We need the lower half of a mixer drum, 4,000 a year. Heights h run along the drum's axis, from the tilt axis toward the mouth.

- Top: it rests on a ring gear (radius 324 to 348, face at h = 46) and meets the upper shell's flange, 346 mm in radius. Ten M8 screws on a 335 mm radius clamp all three. The upper shell is 316 mm in radius inside.
- Middle: a 70 mm bearing cup, from h = −290 to −154, is welded in.
- Inside: a conical brace from the cup is welded to the bowl at 270 mm radius and closes off a room. The assembly is then oven coated.
- Two blades: one M8 screw each through the wall at h = −145, at −36° and 144°.

Outside, stay within 323 mm radius below the gear and above h = −285. It holds 2,700 N of wet, abrasive concrete and turns at 30 rpm.

Pressure is small: 0.6 m of concrete gives about 0.014 MPa, or 3 MPa of hoop stress in a 1.5 mm wall. Most of the thickness is there for dents and wear. I use DC01 sheet, which forms well.

The shape is round, so I spin it from a disc over a mandrel. That avoids deep-drawing dies at 4,000 a year. The wall narrows from 316 to 311 mm inside, so the bowl comes off the mandrel. A 70 mm heel radius avoids a corner where concrete would set, and the floor falls gently to h = −278.

The flange reaches 346 mm, like the upper shell's. A 70.2 mm centre hole takes the cup. Screw holes are 9 mm and drilled after spinning, which would distort them. One 4 mm hole, 90 mm from the axis, vents the closed room during welding and in the oven.

CAD program (FreeCAD, mm):

```python
"""Bowl."""

from math import cos, radians, sin
import FreeCAD as App
import Part
from FreeCAD import Vector

M8_HOLE = 9
DRUM_R, DRUM_T, FLANGE_R = 316, 1.5, 346
HEEL_R, HEEL_H, HEEL_BEND, FLOOR_R, FLOOR_H = 311, -250, 70, 170, -278
VENT_R = 90
VENT_D = 4
RING_H = 46
WAIST_R = 335
WAIST_SCREWS = 10
BLADE_LOW_H = -145
BLADE_TWIST = -36
CUP_D = 70


def polar(r, angle):
    return Vector(r * cos(radians(angle)), r * sin(radians(angle)), 0)


def bends(corners, offset):
    """The arcs (start, middle, end) at the corners (x, y, radius) of a line, moved to its left by offset."""
    arcs = []
    for before, corner, after in zip(corners, corners[1:], corners[2:]):
        a, b, c = (Vector(p[0], p[1], 0) for p in (before, corner, after))
        radius = corner[2]
        u, v = (a - b).normalize(), (c - b).normalize()
        middle = (u + v).normalize()
        sine, cosine = middle.cross(u).Length, middle.dot(u)
        center = b + middle * (radius / sine)
        start = b + u * (radius * cosine / sine)
        end = b + v * (radius * cosine / sine)
        turns_left = (b - a).cross(c - b).z > 0
        scale = (radius - offset if turns_left else radius + offset) / radius
        arcs.append([Vector(p.x, 0, p.y) for p in (
            center + (start - center) * scale,
            center - middle * (radius * scale),
            center + (end - center) * scale,
        )])
    return arcs


BOWL_LINE = [(FLANGE_R, RING_H + DRUM_T), (DRUM_R, RING_H + DRUM_T, 6.5), (HEEL_R, HEEL_H, HEEL_BEND), (FLOOR_R, FLOOR_H, 60), (CUP_D / 2 + 0.1, FLOOR_H)]
BOWL_RATE = (DRUM_R - HEEL_R) / (RING_H + DRUM_T - HEEL_H)
BLADE_LOW = polar(HEEL_R + (BLADE_LOW_H - HEEL_H) * BOWL_RATE, BLADE_TWIST) + Vector(0, 0, BLADE_LOW_H)
BLADE_LOW_NORMAL = (polar(1, BLADE_TWIST) - Vector(0, 0, BOWL_RATE)).normalize()

# the section of the formed sheet: along the inside, then back along the outside
rim_top = Vector(FLANGE_R, 0, RING_H + DRUM_T)
rim_bottom = Vector(FLANGE_R, 0, RING_H)
floor_top = Vector(BOWL_LINE[-1][0], 0, FLOOR_H)
floor_bottom = Vector(BOWL_LINE[-1][0], 0, FLOOR_H - DRUM_T)

section = []
last = rim_top
for start, middle, end in bends(BOWL_LINE, 0):
    section += [Part.LineSegment(last, start), Part.Arc(start, middle, end)]
    last = end
section += [Part.LineSegment(last, floor_top), Part.LineSegment(floor_top, floor_bottom)]
last = floor_bottom
for start, middle, end in reversed(bends(BOWL_LINE, DRUM_T)):
    section += [Part.LineSegment(last, end), Part.Arc(end, middle, start)]
    last = start
section += [Part.LineSegment(last, rim_bottom), Part.LineSegment(rim_bottom, rim_top)]

face = Part.Face(Part.Wire([curve.toShape() for curve in section]))
bowl = face.revolve(Vector(0, 0, 0), Vector(0, 0, 1), 360)

waist_holes = [
    Part.makeCylinder(M8_HOLE / 2, 10, polar(WAIST_R, i * 360 / WAIST_SCREWS) + Vector(0, 0, RING_H - 2))
    for i in range(WAIST_SCREWS)
]
blade_hole = Part.makeCylinder(M8_HOLE / 2, 10, BLADE_LOW - BLADE_LOW_NORMAL * 5, BLADE_LOW_NORMAL)
# vents the room under the conical brace until it is welded and coated
vent = Part.makeCylinder(VENT_D / 2, 10, Vector(VENT_R, 0, FLOOR_H - 5))

result = (
    bowl
    .cut(waist_holes)
    .cut(blade_hole)
    .cut(blade_hole.rotated(Vector(0, 0, 0), Vector(0, 0, 1), 180))
    .cut(vent)
)
Part.show(result)
```
